Every pump must carry its electrical and air ratings where the installer can read them from above, for the life of the machine. The place is the top of the iron housing, a painted cast surface.

That surface is round, 93.5 mm in radius at the housing's end face, and grows by 1 degree of draft away from it. Along the shaft, the space from the end face to 59 mm is free; another plate begins there. Around the curve there are about 75 mm free to each side of the top line. The iron under it is 6.5 mm thick, with air ducts beneath that should not be opened.

The surface gets warm, sees dust and is wiped with cleaners. Glue alone is not trusted on textured paint. We need 400 a year.

Reading from above asks for a wide, low plate, and a round housing asks for a curved one. It is 80 mm long round the curve and 37 mm wide, inside the free space on all sides.

I use 0.5 mm 5052-H32 sheet. It does not rust, and it is thin enough to roll to the housing's curve. It is cut flat and then rolled to 94.4 mm inside, the housing's radius at the plate's larger end. Over 37 mm the draft changes that radius by only 0.65 mm, so one plain cylinder, laid at the 1-degree slope, fits closely and needs no cone.

Four 2.4 mm holes, 3.5 mm in from the edges, take 2 mm drive rivets. These need holes only 5 mm deep, so the 6.5 mm wall is not pierced. Corners are rounded to 2 mm so that they do not catch a cleaning cloth.

The ratings are engraved 0.1 mm deep in the flat sheet before rolling, since print would wear off under the cleaners. That leaves 0.4 mm of metal under the letters. Letters 3 mm high, kept 6 mm in from the edges, stay clear of the rivet heads and have a field of 68 x 25 mm.

Four lines run round the curve and read from the housing's end face: "230 V ~ 50 Hz 9.5 A", "1500 W 1450/min", "25 m3/h" and "-0.6 bar / +0.6 bar". Set 6 mm apart, they take 3 x 6 + 3 = 21 mm of the 25. The longest has 19 characters, which at about 2.5 mm each take 48 mm of the 68. The engraver works from this text, so the model leaves the letters out.

The model, in FreeCAD:

```python
"""Rating plate.

Drawn level, with the origin at the middle of its underside, x along the shaft toward the housing's end face and z up.
On the pump that middle lies 33 mm in from the end face, and the plate tilts 1 degree, down toward that face.
The ratings are engraved 0.1 mm deep in the flat sheet before rolling; their letters are not modelled.
"""

import FreeCAD as App
import Part
from FreeCAD import Vector
from math import radians, tan

DRAFT = 1
SLOPE = tan(radians(DRAFT))
JACKET_R = 93.5
PLATE_L = 80
PLATE_T = 0.5
PLATE_CORNER = 2
RATING_PLATE = (-33, 37, 2)
RIVET_HOLE = 2.4
RIVET_EDGE = 3.5
X = Vector(1, 0, 0)


def plate_seat(x, width):
    """A plate's inner radius on top of the drafted jacket."""
    r = JACKET_R - x * SLOPE
    return r + width / 2 * SLOPE


def rivet_seats(x, width, count):
    r = plate_seat(x, width)
    angle = (PLATE_L / 2 - RIVET_EDGE) / radians(r + PLATE_T / 2)
    top = App.Placement(Vector(0, 0, r + PLATE_T), App.Rotation())
    return [
        App.Placement(Vector(u * (width / 2 - RIVET_EDGE), 0, -r), App.Rotation(X, v * angle)) * top
        for u in range(1 - count, count, 2)
        for v in (-1, 1)
    ]


def make_plate(x, width, count):
    r = plate_seat(x, width)
    angle = PLATE_L / radians(r + PLATE_T / 2)
    axis_point = Vector(0, 0, -r)
    profile = Part.Face(Part.makePolygon([
        Vector(-width / 2, 0, 0),
        Vector(width / 2, 0, 0),
        Vector(width / 2, 0, PLATE_T),
        Vector(-width / 2, 0, PLATE_T),
        Vector(-width / 2, 0, 0),
    ]))
    profile.rotate(axis_point, X, -angle / 2)
    plate = profile.revolve(axis_point, X, angle)
    corners = [e for e in plate.Edges if e.Length < 1.01 * PLATE_T]
    plate = plate.makeFillet(PLATE_CORNER, corners)
    hole = Part.makeCylinder(RIVET_HOLE / 2, 2, Vector(0, 0, -1))
    for seat in rivet_seats(x, width, count):
        plate = plate.cut(hole.transformed(seat.toMatrix()))
    return plate


result = make_plate(*RATING_PLATE)
Part.show(result)
```
